- Holds a hinged window shut on the underside of a camera head, snaps in when pushed, and is freed by a gloved thumb.
- Datum: midway between two M2 threads, x ±4.5, on the window frame's outer face; y points out to the housing's side, z up along it.
- The housing's wall stands at y 6 and ends at z 21.8 in an edge of 1.5 mm radius.
- A nose on the wall stands out 1.5 mm. It is 4 mm wide at its tip and 7 mm at its root. Its flat holding face is at z 17.8; below, it runs 4.6 mm down and ends in a 30° ramp.
- Pull when shut: 10 N from the seals, and 7 N more in a 15 g shock.
- Splashes of alcohol and adhesive.
- One per head, 150 heads a year.

A single spring strip can be hook, spring and thumb tab at once. I use hard 301 stainless, 0.3 mm thick and 16 mm wide, laser-cut, formed over mandrels and passivated.

A short foot takes the screws, and the leaf runs 23.6 mm straight up the wall, leaning in 1.5° when shut, so that it rests against the edge. A slot, 8 x 5.5 mm, drops over the nose with 0.3 mm of play at the holding face. The 17 N then pulls along the leaf: beside the slot, 2 x 4 x 0.3 = 2.4 mm² carries 7 MPa. That pull does not tend to lift it off.

To free it, the thumb lifts the end about 2.5 mm, on top of 1.2 mm from its 3° of preload. That bends the leaf to 1.5 x 190,000 x 0.3 x 3.7 / 23.6² = about 570 MPa, well below the yield of hard strip.

The program draws the leaf free, with the first bend at 94.5°. Bent only to 91.5°, as it stands when shut, it would only touch the edge, with none of the 3° of preload.

The end is rolled outward to 4 mm diameter. It leads the leaf up the ramp and gives a glove a smooth edge.

CAD program (build123d, mm):

```python
"""Catch."""

import math
from functools import cache
from build123d import *

CLEAR = {2: 2.4, 3: 3.4, 5: 5.5}
LONG = 64.5
EDGE = 1.5
LAND_Z = -17.8  # the window frame's land
KEEPER_Z = -4
FRAME_T = 4
CATCH_W, CATCH_T, CATCH_R, CATCH_PROUD = 16, 0.3, 1.2, 4
ROLL_Z, ROLL_TURN = 3, 270  # its end is rolled outward, as a lead-in and for the thumb
CATCH_SCREW_X, CATCH_SCREW_Y, CATCH_FOOT_Y = 4.5, -58.5, -52  # the screws stand just inside the rim seal, and keep the foot flat
CATCH_SLOT_W, CATCH_SLOT_L, CATCH_SLOT_R, CATCH_PLAY = 8, 5.5, 0.5, 0.3  # the slot drops over the keeper
CATCH_LEAN, CATCH_PRELOAD = 1.5, 3  # degrees: the leaf's lean when shut, and how much further it leans when free
FRONT_Z = LAND_Z - FRAME_T


def pair(x, y):
    return [(-x, y), (x, y)]


def catch_root():
    """The middle of the catch's first bend, as (y, z) from the head's axis and the end of the housing's wall: from there the leaf leans in until it presses on the housing's edge."""
    lean, z = math.radians(CATCH_LEAN), FRONT_Z + CATCH_R
    return EDGE - LONG - (EDGE - CATCH_R) / math.cos(lean) + (z + EDGE) * math.tan(lean), z


def catch_path():
    """Foot and leaf, as (straight, bend that follows, its inside radius); a positive bend turns towards the housing."""
    y, z = catch_root()
    return [(CATCH_FOOT_Y - y, 90 + CATCH_LEAN + CATCH_PRELOAD, CATCH_R), (ROLL_Z - z, -ROLL_TURN, CATCH_PROUD / 2 - CATCH_T)]


@cache
def make_catch():
    """The origin lies between the screws, on the frame's front, but y runs opposite to the brief's: the leaf stands at -y.

    Drawn free, as it is made: when shut, the housing's edge holds the leaf back by its preload.
    """
    with BuildPart() as p:
        with BuildSketch(Plane.YZ):
            with BuildLine():
                at, heading = Vector(CATCH_FOOT_Y - CATCH_SCREW_Y, -CATCH_T / 2), Vector(-1, 0)
                for straight, bend, radius in catch_path():
                    arc = JernArc(Line(at, at + heading * straight) @ 1, heading, radius + CATCH_T / 2, -bend)
                    at, heading = arc @ 1, arc % 1
            trace(line_width=CATCH_T)
        extrude(amount=CATCH_W / 2, both=True)
        with Locations(*pair(CATCH_SCREW_X, 0)):
            Hole(CLEAR[2] / 2, CATCH_T)
        # Slot for the keeper
        with BuildSketch(Plane.XZ):
            with Locations((0, KEEPER_Z + CATCH_PLAY - FRONT_Z)):
                RectangleRounded(CATCH_SLOT_W, CATCH_SLOT_L, CATCH_SLOT_R, align=(Align.CENTER, Align.MAX))
        extrude(amount=CATCH_W, mode=Mode.SUBTRACT)
    return p.part


result = make_catch()
```
